Three identical bearings carry the main shaft of a motor-driven transfer switch: two in a steel frame and one in a cast gear case. The shaft swings a quarter turn at a time, driven by springs that throw it over in a snap.

Taking the inner face of the supporting wall as datum:

- The wall is 3 mm thick with a 22 mm reamed hole.
- The journal is 17.94 mm in diameter and needs about 0.06 mm of running clearance.
- A rotating shoulder, 20.5 to 22 mm in diameter, faces the wall at a distance of 2.1 mm or slightly more. The bearing must take its rub.
- Behind the wall at least 3 mm is free.
- Worst radial load 855 N, on the rear frame bearing: 465 N, half of what the spring lever puts on the shaft, and 390 N from a crank. The crank pushes a contact slide with 214 N, 37 mm outside this bearing, and the other frame bearing is 45 mm further in: 214 x (37 + 45) / 45 = 390 N.
- 6,000 cycles without relubrication.

We build 12,000 switches, so 36,000 bearings a year.

Nobody will oil this bearing again, so it is bronze sintered with open pores that hold its oil. Pressing also gives the flange at no extra step.

The flange is 25 mm across and 2 mm thick. It overlaps the 22 mm hole by 1.5 mm all round, takes the rub of the shoulder and leaves it 0.1 mm of play. The body is 4 mm long, so it fills the 3 mm wall and stands out 1 mm behind. Together they give 6 mm of bearing length: 855 / (18 x 6) = 7.9 N/mm², within the 10 N/mm² or so that oil-filled bronze takes in motion.

The body is 22.04 mm in diameter, a 0.04 mm press fit. Pressing it in closes the bore, so that is made 18.04 mm and ends at 18.00, which gives the 0.06 mm of clearance. A 0.3 mm chamfer leads the body into its hole.

CAD program (build123d, mm):

```python
"""Bush. Oil-filled bronze; the flange stands on z = 0. Pressing it in closes its bore to 18 mm, 0.06 over the journal."""

from build123d import *

CUT = Mode.SUBTRACT
PRESS = 0.04
JOURNAL = 18
BUSH_OUT, BUSH_FLANGE, BUSH_FLANGE_T, BUSH_BODY = 22, 25, 2, 4


def circles(z, diameter, *centres):
    with BuildSketch(Plane.XY.offset(z), mode=Mode.PRIVATE) as sketch:
        with Locations(*(centres or [(0, 0)])):
            Circle(diameter / 2)
    return sketch.sketch


with BuildPart() as bush:
    extrude(circles(0, BUSH_FLANGE), BUSH_FLANGE_T)
    extrude(circles(0, BUSH_OUT + PRESS), -BUSH_BODY)
    chamfer(bush.edges().sort_by(Axis.Z)[0], 0.3)
    extrude(circles(0, JOURNAL + PRESS), BUSH_BODY, both=True, mode=CUT)

result = bush.part
```
